A rate table's middle frame is heavier on one side of its turning axis, and this weight must restore about 0.12 N m on the light side. It goes into a pocket in the frame, 67 mm wide, 104 high and 22 deep with 12 mm corner radii, whose 6 mm floor has two M4 threads 74 mm from the axis, 40 mm apart along the pocket's height and 28 mm from its outer wall. Nothing may stand out of the pocket, since an arm passes 5 mm away; one per table, 40 a year, dry indoor air.

With the threads 74 mm from the axis, 0.12 N m asks for 0.12 / (9.81 x 0.074) = 0.165 kg. A plate of 40 x 80 x 6 in C360 brass weighs 0.16 kg. In aluminium it would have to be about 19 mm thick, and the screw heads would then stand out of the 22 mm pocket. With brass, plate and heads together take 10 mm.

The 40 mm width leaves 8 mm to the pocket's outer wall, and the 80 mm height stays clear of its round corners. There is room to add a second plate or thin this one if the real frame balances differently.

Brass needs no coating and mills quickly. The corners have a 4 mm radius, tumbling breaks the edges, and two 4.5 mm clearance holes take the screws.

The model, in build123d:

```python
"""Trim weight."""

from build123d import *

METRIC = {2.5: (0.45, 2.05, 2.9, 5.5), 3: (0.5, 2.5, 3.4, 6.5), 4: (0.7, 3.3, 4.5, 8), 5: (0.8, 4.2, 5.5, 10),
          6: (1, 5, 6.6, 11), 8: (1.25, 6.8, 9, 15), 12: (1.5, 10.5, 13.5, 20), 16: (1.5, 14.5, 17.5, 26)}
WEIGHT = (40, 80, 6)
WEIGHT_R = 4
WEIGHT_PITCH = 40
DOWN = (Align.CENTER, Align.CENTER, Align.MAX)


def two(x, y=0):
    return [(x, y), (-x, -y)]


WEIGHT_SCREWS = [(0, z) for z, _ in two(WEIGHT_PITCH / 2)]


def level(z):
    return Plane.XY.offset(z)


def bore(face, points, d, depth, lead_in=0):
    """Plain holes, down from a face."""
    with Locations(face), Locations(*points):
        Cylinder(d / 2, depth, align=DOWN, mode=Mode.SUBTRACT)
        if lead_in:
            Cone(d / 2, d / 2 + lead_in, lead_in, align=DOWN, mode=Mode.SUBTRACT)


def clearance(face, points, size, depth, sunk=0):
    bore(face, points, METRIC[size][2], depth)
    if sunk:
        bore(face, points, METRIC[size][3], sunk)


def rounded(size, r, face=Plane.XY, at=((0, 0),)):
    with BuildSketch(face) as outline:
        with Locations(*at):
            RectangleRounded(*size, r)
    return outline.sketch


with BuildPart() as weight:
    extrude(rounded(WEIGHT[:2], WEIGHT_R), WEIGHT[2])
    clearance(level(WEIGHT[2]), WEIGHT_SCREWS, 4, WEIGHT[2])

result = weight.part
```
